Cover the power lead's entry on a 200 V servo motor. The part presses a rubber seal onto the frame and takes pull, push and twist of the lead, so that none reaches the cores. Origin on the frame's flat, x along the lead as it leaves, z outward.

- Frame: M2 threads at x = ±10.5, y = ±12.5. Nothing may stand more than 20 mm off the flat.
- Seal: gasket 1 thick, to be squeezed by 0.2. Round the lead, its bush has radius 4.1 about z = 5.5, to be squeezed by 0.3, with a collar of radius 4.8 from x = 10.85 to 12.35.
- Ferrule on the jacket: flange 9 across, x = 10.25 to 10.85; behind it a hexagon 6.8 across flats.
- Window for the cores: x = −12.15 to −8.15.
- Earth screw: at (−2.3, −12.5), 3.6 high, its wire joining the lead.

Frame at about 100 °C, IP65, 50,000 a year.

Live cores and a hot frame call for an insulating, flame-retardant plastic that keeps its shape: PBT with 30% glass fibre, in a flame-retardant V-0 grade because the plain one burns on, moulded with 1.5 mm walls.

The main box is 28 by 13 and 12.1 high, which covers both the window and the lead. A lower bay, 7.5 high, reaches sideways to y = −17.7 over the earth screw.

Four ears, 2.5 thick, rest on the frame itself while the rim stops at 0.8. The gasket is therefore squeezed by 0.2 however hard the screws are turned. The lead's notch has radius 3.8 against the bush's 4.1.

A pull ends at the end wall, where the collar bears. For push and twist two cheeks, 1.4 thick, stand behind the ferrule's flange. They are 7.1 apart at their feet and close in slightly with draft, so the 6.8 hexagon has about 0.1 a side and cannot turn round. The flange has about the same play behind it.

The part in CadQuery (millimetres):

```python
"""Power hood."""

import math

import cadquery as cq

M2_CLEAR = 2.4
DRAFT = 1
FINE_DRAFT = 0.6  # on mouldings, where a face guides or fits
POWER_HOOD_L = 28
POWER_SCREWS_X = (-10.5, 10.5)
POWER_SCREW_Y = 12.5
HOOD_W, HOOD_H, HOOD_WALL, HOOD_R, HOOD_EDGE, HOOD_EAR_L, HOOD_EAR_T, HOOD_EAR_END = 13, 12.1, 1.5, 3, 2, 7, 2.5, 3
GASKET_T = 1
SQUEEZE = 0.2
BUSH_SQUEEZE = 0.3
BUSH_R = 4.1
LEAD_H = 5.5
BUSH_COLLAR_T = 1.5
CHEEK_T = 1.4
CHEEK_FOOT = 3
ANCHOR_PLAY = 0.15
FERRULE_T = 0.6
FERRULE_BITE = 0.2
POWER_LEAD = 6
EARTH_X = -2.3
BAY_L = 10.4
BAY_END = 17.7
BAY_H = 7.5


def hood_screws(xs, y):
    return [(x, side * y) for x in xs for side in (-1, 1)]


def arch(radius, x):
    """A round-topped outline across the lead, at x."""
    return (
        cq.Workplane("YZ", origin=(x, 0, 0))
        .moveTo(radius, 0)
        .lineTo(radius, LEAD_H)
        .threePointArc((0, LEAD_H + radius), (-radius, LEAD_H))
        .lineTo(-radius, 0)
        .close()
    )


def collar_x(length):
    """Where the bush begins, in a hood of that length; the ferrule's flange lies against it."""
    return length / 2 - HOOD_WALL - ANCHOR_PLAY - BUSH_COLLAR_T


def ferrule_flats(lead):
    return lead + 2 * (FERRULE_T - FERRULE_BITE)


def hood_block(length, inset, width=HOOD_W, height=HOOD_H):
    """A hood's outside, or with its wall as the inset the room in it."""
    rim = GASKET_T - SQUEEZE
    return (
        cq.Workplane("XY", origin=(0, 0, rim))
        .rect(length - 2 * inset, width - 2 * inset)
        .extrude(height - rim - inset, taper=DRAFT)
        .faces(">Z").edges("|X").fillet(HOOD_R - inset)
        .faces("<X or >X").edges("not <Z").fillet(HOOD_EDGE - inset)
    )


def earth_bay(inset):
    return (
        hood_block(BAY_END, inset, BAY_L, BAY_H)
        .rotate((0, 0, 0), (0, 0, 1), 90)
        .translate((EARTH_X, -BAY_END / 2, 0))
    )


def hood_notch(length):
    return arch(BUSH_R - BUSH_SQUEEZE, collar_x(length)).extrude(HOOD_W / 2)


def gasket_space(length):
    thickness = GASKET_T - SQUEEZE
    bay = (
        cq.Workplane("XY")
        .box(BAY_L, BAY_END, thickness, centered=(True, True, False))
        .edges("|Z").fillet(HOOD_EDGE)
        .translate((EARTH_X, -BAY_END / 2, 0))
    )
    return (
        cq.Workplane("XY")
        .box(length, HOOD_W, thickness, centered=(True, True, False))
        .edges("|Z").fillet(HOOD_EDGE)
        .union(bay)
    )


length = POWER_HOOD_L
lead = POWER_LEAD
screws_x = POWER_SCREWS_X
screw_y = POWER_SCREW_Y

outside, room = [hood_block(length, inset).union(earth_bay(inset)) for inset in (0, HOOD_WALL)]
cheek = ferrule_flats(lead) / 2 + ANCHOR_PLAY

# the ears reach the housing, so the screws squeeze the gasket by SQUEEZE and no more
ears = (
    cq.Workplane("XY")
    .pushPoints([(x, 0) for x in screws_x])
    .slot2D(2 * (screw_y + HOOD_EAR_END), HOOD_EAR_L, 90)
    .extrude(HOOD_EAR_T)
    .cut(cq.Workplane("XY").box(length, HOOD_W - HOOD_WALL, HOOD_EAR_T, centered=(True, True, False)))
)
hood = (
    outside.union(ears)
    .cut(gasket_space(length + 2 * HOOD_EDGE))
    .cut(room)
    .cut(hood_notch(length))
)

cheek_x = collar_x(length) - FERRULE_T - ANCHOR_PLAY - CHEEK_T / 2
cheek_end = HOOD_W / 2 - HOOD_WALL + 0.1
cheek_w = cheek_end - cheek
cheek_h = HOOD_H - HOOD_WALL - CHEEK_FOOT + 0.1
spread = 2 * cheek_h * math.tan(math.radians(FINE_DRAFT))
for side in (-1, 1):
    hood = hood.union(
        cq.Workplane("XY", origin=(cheek_x, side * (cheek + cheek_end) / 2, CHEEK_FOOT))
        .rect(CHEEK_T, cheek_w)
        .workplane(offset=cheek_h)
        .rect(CHEEK_T + spread, cheek_w + spread)
        .loft()
    )

screw_holes = (
    cq.Workplane("XY")
    .pushPoints(hood_screws(screws_x, screw_y))
    .circle(M2_CLEAR / 2)
    .extrude(HOOD_EAR_T)
)

result = hood.cut(screw_holes)
```
